On a tracked slope mower, a linear actuator raises the cutting deck, and this part holds the actuator's rear eye above the frame rail; we need 1,000 a year. Taking the eye's axis and its middle plane as datum, the rail's steel top lies 37 mm below and reaches from 1 mm inboard to 25 mm outboard, its last 8 mm curving down, an M8 screw clamps the eye's sleeve against a face 14 mm outboard, and outboard of that face the actuator's housing begins 25 mm ahead of the axis. The actuator pushes and pulls up to 1,200 N, almost level along the rail, outdoors in wet and dust, and both sides of the machine need the same distance from this axis to the lift's pivots.

The eye hangs beside its support, so the lug is both bent and twisted. I laser-cut it from 6 mm S235, which welds straight onto the rail.

It is 30 mm wide. At the foot, 1,200 N × 37 mm on 900 mm³ gives 49 MPa. The load acts 17 mm from the plate's middle, which adds about 65 MPa of shear from twist. Together that is some 123 MPa, against 235 yield.

The plate takes up 14 to 20 mm outboard, so its outer 3 mm stand over the start of the rail's bend, where the weld fills a gap of up to 0.6 mm. The top is a half circle of 15 mm radius about the hole, well short of the actuator's housing. The 8.2 mm hole fits the M8 screw closely. It is drilled after welding, from the pivot holes, because weld distortion would otherwise give the two actuators different spans.

CAD program (OpenSCAD, mm):

```openscad
// Actuator lug. The origin lies on the eye's axis, in the middle of the plate's thickness: 17 mm outboard of the eye's middle plane. z points up.

$fn = 96;

RAIL_TOP = 320;
LEVER_T = 6;
ACTUATOR_Z = 357;
JOURNAL_BORE = 8.2;
LUG_R = 15;

module actuator_lug() {
    rise = ACTUATOR_Z - RAIL_TOP;
    rotate([90, 0, 90])
        linear_extrude(height = LEVER_T, center = true)
            difference() {
                union() {
                    circle(r = LUG_R);
                    translate([-LUG_R, -rise])
                        square([2 * LUG_R, rise]);
                }
                circle(d = JOURNAL_BORE);
            }
}

actuator_lug();
```
